A pilot steers with both feet on a pivoted rudder bar. Something solid must end its swing, so that a hard kick doesn't reach the cables and hinges behind it.

- Stands on the aft face of a steel cross tube, 25 mm square; one on each side, centred 210 mm from the middle.
- The bar's upright pivot is 157.5 mm aft of that face, in the middle.
- The bar is an aluminium tube, 30 mm high. When straight, its front face runs 25 mm aft of the pivot.
- The swing must end at 25° each way.
- Worst load: 900 N on a pedal 250 mm from the pivot.
- The bar must not be dented by repeated knocks.
- Two a year.

At 25° the bar's front face, 210 mm out, has come to 87.2 mm from the cross tube. So the stop is 87.2 mm long on its centre line, and I saw its free end at 25°. The bar then lands on the whole end of the tube; a square end would meet it with one edge and dent the aluminium.

The contact is 220 mm along the bar from its pivot, so the pedal's 900 N becomes 900 × 250 / 220 = 1.02 kN. It acts square to the slanted end, and 1,020 × sin 25° = 432 N of it pushes the stop sideways. At the weld that makes 38 N·m, or 29 MPa in tube of 25 × 25 × 2, plus 5 MPa straight along it.

S355 in the cross tube's own size welds edge to edge with it. The same piece, turned over, serves the other side.

CAD program (CadQuery, mm):

```python
"""Pedal stop."""

import math
import cadquery as cq

MOVING_GAP = 25
THROW = 25
BOLTED_BAR = ("box", 25, 25, 2)
PEDAL_REACH = 157.5
PEDAL_STOP_X = 210


def sin(angle):
    return math.sin(math.radians(angle))


def cos(angle):
    return math.cos(math.radians(angle))


def make_pedal_stop():
    """The rudder bar comes to lie on its slanted end."""
    length = PEDAL_REACH + (MOVING_GAP - PEDAL_STOP_X * sin(THROW)) / cos(THROW)
    _, w, h, wall = BOLTED_BAR
    rise = w / 2 * sin(THROW) / cos(THROW)
    bore = cq.Workplane("XY").rect(w - 2 * wall, h - 2 * wall).extrude(length + w)
    return (
        cq.Workplane("XZ")
        .polyline([(-w / 2, 0), (w / 2, 0), (w / 2, length + rise), (-w / 2, length - rise)])
        .close()
        .extrude(h / 2, both=True)
        .cut(bore)
    )


result = make_pedal_stop()
```
